Thirteen screw terminals of a 230 V regulator need one insulating body that stands on the circuit board.

1. Terminals in a row at 7.62 mm pitch, for lugs up to 6 mm wide.
2. Each metal contact has a plate 5.8 mm across the row, 6 mm along it and 0.8 mm thick, its underside 10.6 mm above the board. A leg and a tang, 3 x 0.8 mm, go down 4.1 mm either side of the screw axis, with 0.8 mm inside bends. The leg reaches the board; the tang is clinched 3.6 mm below the plate.
3. An M3 nut, 5.5 mm across flats and 2.4 mm high, lies under each plate and must not turn at 0.5 N m. The screw ends 3.85 mm above the board.
4. Resin surrounds the foot to 3.5 mm.
5. Neighbours start 7.2 mm from the row on the leg side, 6 mm on the other, and 50.5 mm from its middle at one end.
6. -40 to +70 °C; 20,000 a year; straight-pull mould.

Neighbouring plates lie 7.62 - 6 = 1.62 mm apart, so a solid wall must stand between them. The barriers are 1.2 mm thick at the deck and rise 5.2 mm above it under an arched top. The bays between them are 6.4 mm wide at the deck, enough for the lugs.

I mould the strip in glass-filled, flame-retardant PBT, which stays stiff under a tightened screw. The mould parts at the deck, with 0.6° of draft both ways: barriers and nut pockets on one side, open cells on the other.

The deck is 3.6 mm thick. Hexagonal pockets, 5.65 mm across flats and 2.55 mm deep, hold the nuts and leave a 1.05 mm floor. A slot across each pocket clears the contact's bends.

Below the deck, each screw has its own cell. Its tip ends 0.35 mm above the resin level, should any seep in. The body is 11.6 mm wide and 100.5 mm long.

The part in FreeCAD (millimetres):

```python
"""Barrier strip."""

import math

import FreeCAD as App
import Part
from FreeCAD import Vector

RIM_W = 115
FINE_DRAFT = 0.6
WAYS = ["T6", "T5", "T4", "T3", "T2", "T1", "T0", "B", "FP", "FM", "HZ", "GND", "POT"]
PITCH = 7.62
STRIP_W, STRIP_H, STRIP_WALL, BARRIER_T, ARCH_R = 11.6, 15.8, 1.1, 1.2, 8
STRIP_L = len(WAYS) * PITCH + BARRIER_T + 0.2
DECK_Z, DECK_T = 10.6, 3.6
CONTACT_T = 0.8
CONTACT_L = 5.8
BEND_R = 0.8
THREAD = 3
NUT_FLATS, NUT_H, NUT_PLAY = 5.5, 2.4, 0.15  # ISO 4032, trapped under the contact
LEG_W = 3
LEG_PLAY = 0.3
LEG_X = -(CONTACT_L / 2 + BEND_R + CONTACT_T / 2)

DRAFT_TAN = math.tan(math.radians(FINE_DRAFT))


def rectangle(w, l, z):
    x, y = w / 2, l / 2
    return Part.makePolygon(
        [Vector(-x, -y, z), Vector(x, -y, z), Vector(x, y, z), Vector(-x, y, z), Vector(-x, -y, z)]
    )


def rounded_rectangle(w, l, r, z):
    x, y = w / 2 - r, l / 2 - r
    corners = [(x, y), (-x, y), (-x, -y), (x, -y)]
    arcs = [
        Part.makeCircle(r, Vector(cx, cy, z), Vector(0, 0, 1), 90 * i, 90 * (i + 1))
        for i, (cx, cy) in enumerate(corners)
    ]
    edges = []
    for i, arc in enumerate(arcs):
        last = arcs[i - 1]
        edges.append(Part.makeLine(last.valueAt(last.LastParameter), arc.valueAt(arc.FirstParameter)))
        edges.append(arc)
    return Part.Wire(edges)


def box(w, l, h, x, z):
    return Part.makeBox(w, l, h, Vector(x - w / 2, -l / 2, z))


def strip_block():
    """Drafted both ways from the deck, where the mould parts."""
    inset = DECK_Z * DRAFT_TAN
    x, y = STRIP_W / 2, STRIP_L / 2
    lower = Part.makeLoft(
        [rectangle(STRIP_W - 2 * inset, STRIP_L - 2 * inset, 0), rectangle(STRIP_W, STRIP_L, DECK_Z)],
        True,
        True,
    )
    # a wedge narrows along y, so it is stood up
    upper = Part.makeWedge(
        -x, DECK_Z, -y, -y + inset, -x + inset, x, 2 * DECK_Z, y, y - inset, x - inset
    ).rotated(Vector(0, 0, 0), Vector(1, 0, 0), 90)
    return lower.fuse(upper)


def at_ways(shape):
    """A copy of the shape at each way."""
    return [shape.translated(Vector(0, (i - (len(WAYS) - 1) / 2) * PITCH, 0)) for i in range(len(WAYS))]


strip = strip_block()

# arched tops of the barriers
y = -RIM_W / 2
spring_z = STRIP_H - ARCH_R
left, right = Vector(-ARCH_R, y, spring_z), Vector(ARCH_R, y, spring_z)
arch = Part.Wire(
    [
        Part.Arc(right, Vector(0, y, STRIP_H), left).toShape(),
        Part.makeLine(left, Vector(-ARCH_R, y, -ARCH_R)),
        Part.makeLine(Vector(-ARCH_R, y, -ARCH_R), Vector(ARCH_R, y, -ARCH_R)),
        Part.makeLine(Vector(ARCH_R, y, -ARCH_R), right),
    ]
)
strip = strip.common(Part.Face(arch).extrude(Vector(0, RIM_W, 0)))

# bays between them
bay_h = STRIP_H - DECK_Z + 1
bay_top_y = (PITCH - BARRIER_T + 0.1) / 2
bay_y = bay_top_y - bay_h * DRAFT_TAN
bay = Part.makePolygon(
    [
        Vector(-STRIP_W, -bay_y, DECK_Z),
        Vector(-STRIP_W, bay_y, DECK_Z),
        Vector(-STRIP_W, bay_top_y, DECK_Z + bay_h),
        Vector(-STRIP_W, -bay_top_y, DECK_Z + bay_h),
        Vector(-STRIP_W, -bay_y, DECK_Z),
    ]
)
strip = strip.cut(at_ways(Part.Face(bay).extrude(Vector(2 * STRIP_W, 0, 0))))

# a cell under each screw
cell_w, cell_l, cell_r = STRIP_W - 2 * STRIP_WALL, PITCH - BARRIER_T, 0.6
cell_h = DECK_Z - DECK_T
inset = cell_h * DRAFT_TAN
cell = Part.makeLoft(
    [
        rounded_rectangle(cell_w, cell_l, cell_r, 0),
        rounded_rectangle(cell_w - 2 * inset, cell_l - 2 * inset, cell_r - inset, cell_h),
    ],
    True,
    True,
)
strip = strip.cut(at_ways(cell))

# holes for each screw, leg and tang
screw_hole = Part.makeCylinder(THREAD / 2 + 0.3, DECK_T, Vector(0, 0, DECK_Z - DECK_T))
leg_holes = [
    box(CONTACT_T + LEG_PLAY, LEG_W + LEG_PLAY, DECK_T, x, DECK_Z - DECK_T) for x in (LEG_X, -LEG_X)
]

# pockets that keep the nuts from turning
pocket_h = NUT_H + NUT_PLAY
pocket_z = DECK_Z - pocket_h
nut_r = (NUT_FLATS + NUT_PLAY) / 2 / math.cos(math.radians(30))
corners = [
    Vector(nut_r * math.cos(math.radians(60 * i)), nut_r * math.sin(math.radians(60 * i)), pocket_z)
    for i in range(6)
]
nut_pocket = Part.Face(Part.makePolygon(corners + [corners[0]])).extrude(Vector(0, 0, pocket_h))
contact_slot = box(CONTACT_T + LEG_PLAY - 2 * LEG_X, LEG_W + LEG_PLAY, pocket_h, 0, pocket_z)

openings = nut_pocket.multiFuse([contact_slot, screw_hole] + leg_holes).removeSplitter()
strip = strip.cut(at_ways(openings))

result = strip
Part.show(result)
```
